Three servo drives, each 130 deep, 150 long, 40 high and 0.8 kg, lie in a row inside a simulator's fixed base and need a holder on their heat-sink side; there are two such rows, so 60 holders a year. From the point where the heat-sink plane meets the deck at the middle drive, in mm, the drives repeat every 158, with their undersides 9 up and M4 threads 29 up, 60 to either side of each one's middle, while the deck offers M5 threads 200 to either side and 16 in front, under the drives. One of the rows also carries an upright rail with 0.9 kg of switchgear above the drives, on two M5 screws 79 to the right of the middle, 68 and 118 up; the air is dry and moves past the drives.

An angle of sheet does this: a wall behind the heat sinks and a foot on the deck. I turn the foot under the drives, where the threads are. With 2 mm sheet and a button-head M5 on top it stays below 5 mm, and the drives start at 9.

The load is small. Three drives hang 65 mm out, so 3 x 0.8 x 9.81 x 65 = 1,530 N mm bends a wall 470 mm long, about 5 N/mm². The switchgear is up to 110 mm deep, so it hangs 55 mm out at most: 0.9 x 9.81 x 55 = 486 N mm bends the 70 mm ear, about 10 N/mm². Just below the ear this has hardly spread along the wall, so with the drives' 5 I count on about 15 there. Both are little for steel. Two millimetres is stiff to handle and folds easily. Galvanised sheet needs no paint after cutting.

The wall is 52 mm high, just over the drives' tops at 49. An ear 70 mm wide rises from it to 133 mm for the upright rail. Only one row uses the ear, but I leave it on both: one blank and one bend program serve all 60.

The part in FreeCAD (millimetres):

```python
"""Drive rack."""

import FreeCAD as App
import Part
from FreeCAD import Vector
import math

DOWN = Vector(0, 0, -1)
BACK = Vector(0, 1, 0)
SIDES = (1, -1)
CLEAR = {3: 3.4, 4: 4.5, 5: 5.5, 6: 6.6, 8: 9, 10: 11}

LEVELLER_H = 5
BEAM_H = 40
BEAM_TOP = LEVELLER_H + BEAM_H
DECK_T = 6
DECK_Z = BEAM_TOP + DECK_T
DRIVE = (130, 150, 40)
DRIVE_STEP = 158
DRIVE_Z = 60
DRIVE_SCREW_Y = 60
RACK_L, RACK_H, RACK_FOOT, RACK_T, RACK_SCREW_Y = 470, 52, 32, 2, 200
PARK_RAIL, RACK_EAR_W = (DRIVE_STEP / 2, 93, 80), 70  # it stands upright on the ear of the left rack


def bracket(length, foot, high, thickness):
    """An angle of sheet along x, with its foot toward -y and its wall behind y = 0."""
    x = -length / 2
    inner, outer = thickness, 2 * thickness
    y, z = -inner, outer  # centre of the bend
    c = math.sqrt(0.5)

    a = Vector(x, y, thickness)
    b = Vector(x, -foot, thickness)
    d = Vector(x, -foot, 0)
    e = Vector(x, y, 0)
    f = Vector(x, thickness, z)
    g = Vector(x, thickness, high)
    h = Vector(x, 0, high)
    i = Vector(x, 0, z)
    profile = Part.Wire([
        Part.LineSegment(a, b).toShape(),
        Part.LineSegment(b, d).toShape(),
        Part.LineSegment(d, e).toShape(),
        Part.Arc(e, Vector(x, y + outer * c, z - outer * c), f).toShape(),
        Part.LineSegment(f, g).toShape(),
        Part.LineSegment(g, h).toShape(),
        Part.LineSegment(h, i).toShape(),
        Part.Arc(i, Vector(x, y + inner * c, z - inner * c), a).toShape(),
    ])
    return Part.Face(profile).extrude(Vector(length, 0, 0))


PARK_SCREWS = [Vector(PARK_RAIL[0], 0, PARK_RAIL[1] + s * (PARK_RAIL[2] / 2 - 15)) for s in SIDES]


def rack_holes():
    """In the foot, and in the wall."""
    foot = [Vector(s * RACK_SCREW_Y, -RACK_FOOT / 2, RACK_T) for s in SIDES]
    drives = [Vector(k * DRIVE_STEP + s * DRIVE_SCREW_Y, 0, DRIVE_Z - DECK_Z + DRIVE[2] / 2) for k in (-1, 0, 1) for s in SIDES]
    return ([Part.makeCylinder(CLEAR[5] / 2, RACK_T, p, DOWN) for p in foot]
            + [Part.makeCylinder(CLEAR[4] / 2, RACK_T, p, BACK) for p in drives]
            + [Part.makeCylinder(CLEAR[5] / 2, RACK_T, p, BACK) for p in PARK_SCREWS])


def rack_ear():
    """On the wall."""
    ear = Part.makeBox(RACK_EAR_W, RACK_T, PARK_RAIL[1] + (PARK_RAIL[2] - RACK_H) / 2,
                       Vector(PARK_RAIL[0] - RACK_EAR_W / 2, 0, RACK_H / 2))
    corners = [e for e in ear.Edges if e.BoundBox.YLength > RACK_T / 2]
    return ear.makeFillet(6, corners)


part = bracket(RACK_L, RACK_FOOT, RACK_H, RACK_T)
part = part.fuse(rack_ear()).removeSplitter()
part = part.cut(rack_holes())

result = part
Part.show(result)
```
